This housing guides a sprung half nut that drops onto a 14 mm lead screw and pulls a carriage along. Heights are from the lead screw's axis.

- Half nut: an upright plunger, 13.96 mm across, its axis 12 mm from the carriage's end face. Its flat top is at 15.5 mm in mesh; it must lift 3.5 mm and stop.
- A guide screw in the plunger keeps it from turning. Its head, 4.2 mm across, sits at 12 mm and reaches 9.5 mm from the plunger's axis on the operator's side. The nut must still be able to square itself on the thread.
- Spring sleeve: pressed in from above by a spigot 10.03 x 5.3 mm; its flange rests at 24.5 mm.
- Carriage: two M4 threads at 13 mm, 13 mm either side of the middle. The M4 x 12 screws need 8 mm of thread.

The mesh must be adjustable. Thrust is 10 N along the screw. An end block comes within 33.5 mm of the carriage's face. Make 300 a year.

The thrust is light, but the plunger must slide without tilting, so I want one solid block with the guide bore and the sleeve's seat cut in one holding. That is a milling job in 6061-T6, anodised.

The body is 23.5 x 18 x 16.5 mm. Its underside sits 1 mm above the thread's crests, so a 1 mm feeler sets the mesh. From below, a 14 mm bore gives the plunger 0.04 mm of play. It is 11 mm deep, and its floor at 19 mm stops the lift after 3.5 mm. A 10 mm hole goes on through the remaining 5.5 mm for the spigot.

Two ears, 4 mm thick and 35 mm across, lie against the carriage and leave the M4 x 12 screws their 8 mm. Upright slots 4.5 mm wide let the housing move up and down for the mesh.

A similar slot on the operator's side cuts through the 2 mm wall into the bore. It gives the guide head 0.3 mm of play, enough for the nut to square itself.

The part in build123d (millimetres):

```python
"""Nut housing. Origin on the underside, on the half nut's axis. The slots in the ears set the mesh, with a 1 mm feeler between underside and lead screw."""

from build123d import *

LEAD_IN = 0.3  # chamfer at the mouth of a seat
TABLE_L = 121
TABLE_X = 5.5
CARRIAGE_END = TABLE_X + TABLE_L / 2
NUT_X = 78
HOUSING_L, HOUSING_W, HOUSING_H, HOUSING_Z = 23.5, 18, 16.5, 59
EAR_T = 4
EAR_W = 35
EAR_SCREW_Y = 13
SLOT_W, SLOT_FROM, SLOT_TO, GUIDE_SLOT_DEPTH = 4.5, 62.5, 71.5, 2.5
HALF_NUT_D = 14
HALF_NUT_TOP = 66.5
RELEASE_LIFT = 3.5
SPIGOT_D = 10
Z = Vector(0, 0, 1)
SIDES = (-1, 1)
UNDER_PLANE = (Align.CENTER, Align.CENTER, Align.MAX)


def facing(at, way, across=None):
    """A place whose z axis points the given way, and its x axis across."""
    return Plane(at, x_dir=across, z_dir=way).location


def bore(d, depth):
    """A flat-bottomed or through hole under each current location."""
    Cylinder(d / 2, depth, align=UNDER_PLANE, mode=Mode.SUBTRACT)


def seat(d, depth):
    """A reamed or bored hole with a lead-in."""
    bore(d, depth)
    Cone(d / 2 - LEAD_IN, d / 2 + LEAD_IN, 2 * LEAD_IN, align=UNDER_PLANE, mode=Mode.SUBTRACT)


back = CARRIAGE_END - NUT_X
slot_z = (SLOT_FROM + SLOT_TO) / 2 - HOUSING_Z
with BuildPart() as housing:
    with BuildSketch(), Locations((back, 0)):
        Rectangle(HOUSING_L, HOUSING_W, align=(Align.MIN, Align.CENTER))
        Rectangle(EAR_T, EAR_W, align=(Align.MIN, Align.CENTER))
    extrude(amount=HOUSING_H)
    with Locations(facing((0, 0, 0), -Z)):
        seat(HALF_NUT_D, HALF_NUT_TOP + RELEASE_LIFT - HOUSING_Z)
        bore(SPIGOT_D, HOUSING_H)  # H7, for the pressed sleeve
    with BuildSketch(Plane.XZ.offset(HOUSING_W / 2)), Locations((0, slot_z)):
        SlotCenterToCenter(SLOT_TO - SLOT_FROM, SLOT_W, rotation=90)
    extrude(amount=-GUIDE_SLOT_DEPTH, mode=Mode.SUBTRACT)
    with BuildSketch(Plane.YZ.offset(back)), Locations(*[(s * EAR_SCREW_Y, slot_z) for s in SIDES]):
        SlotCenterToCenter(SLOT_TO - SLOT_FROM, SLOT_W, rotation=90)
    extrude(amount=EAR_T, mode=Mode.SUBTRACT)

result = housing.part
```
